Sparks and swarf fall on a robot track, and its two guide rails need a roof in lengths of 1,500 mm pitch. Positions are from the rail's centre line and the floor. Supports at each end offer a level face at 328 mm, with M5 threads 3 mm inboard and 25 mm outboard, 28 mm from the joint between lengths. Outboard, a beam's side stands at 50 mm, with M6 threads 170 mm up, at mid-length and 600 mm either way. The carriage runs in from the middle of the track with its top at 299 mm, and the robot's base passes over at 344 mm. Eight per track make 960 a year, and one person should be able to lift one off.

The roof has to cover the rail and close the outside, yet stay open inboard for the carriage. One sheet with two folds does that. The top is 77 mm wide at 330 mm, which leaves 14 mm under the robot's base. A skirt runs 175 mm down the outside and lies against the beam. An inboard lip of 15 mm stiffens the free edge and narrows the opening above the carriage to 16 mm.

I take 2 mm DC01, which folds cleanly. A length weighs about 6 kg, so one person can lift it. It is 1,498 mm long, leaving 2 mm at each joint.

At 960 a year, laser cutting and folding avoid a press tool, but folds scatter. The holes are therefore oversize: 6.6 mm for the M5 screws and 8 mm for the M6.

The model, in build123d:

```python
"""Rail cover. The origin is on the rail's centre line at mid-length, level with the cover's top, 330 above the floor; +x points outboard."""

from build123d import *

BEAM_W = 100
SEAM = 2
COVER_L, COVER_W, COVER_T, COVER_R, COVER_Z, COVER_LIP = 1500, 77, 2, 2, 330, 15
COVER_SCREW_XS, COVER_SCREW_END = (-3, 25), 28
COVER_HOLE_D, SKIRT_HOLE_D = 6.6, 8  # oversize for M5 and M6, to take up the folds' scatter
SKIRT_H, SKIRT_SCREW_Z, SKIRT_SCREW_PITCH = 175, 170, 600


def spaced(count, pitch, middle=0):
    return [middle + (k - (count - 1) / 2) * pitch for k in range(count)]


SIDES = (-1, 1)
COVER_X = BEAM_W / 2 + COVER_T / 2
COVER_LINE = [(COVER_X - COVER_W + COVER_T, -COVER_LIP), (COVER_X - COVER_W + COVER_T, -COVER_T / 2), (COVER_X, -COVER_T / 2), (COVER_X, -SKIRT_H)]
RIGHT = (0, 90, 0)


def folded(line, thickness, radius):
    """The section of a sheet that is folded square along a middle line."""
    points = [Vector(p) for p in line]
    ways = [(b - a).normalized() for a, b in zip(points, points[1:])]
    lefts = [Vector(), *(Vector(-w.Y, w.X) * thickness / 2 for w in ways), Vector()]
    shifts = [a + b for a, b in zip(lefts, lefts[1:])]
    with BuildSketch() as section:
        Polygon(*[p - s for p, s in zip(points, shifts)], *[p + s for p, s in zip(points, shifts)][::-1], align=None)
        for k in range(1, len(points) - 1):
            inward = shifts[k] * ways[k - 1].cross(ways[k]).Z
            fillet(section.vertices().sort_by_distance(points[k] + inward)[0], radius)
            fillet(section.vertices().sort_by_distance(points[k] - inward)[0], radius + thickness)
    return Plane.XZ * section.sketch


with BuildPart() as cover:
    extrude(folded(COVER_LINE, COVER_T, COVER_R), amount=(COVER_L - SEAM) / 2, both=True)
    with Locations(*[(x, e * (COVER_L / 2 - COVER_SCREW_END)) for x in COVER_SCREW_XS for e in SIDES]):
        Hole(COVER_HOLE_D / 2, 2 * COVER_T)
    with Locations(*[Location((COVER_X, y, SKIRT_SCREW_Z - COVER_Z), RIGHT) for y in spaced(3, SKIRT_SCREW_PITCH)]):
        Hole(SKIRT_HOLE_D / 2, COVER_T)

result = cover.part
```
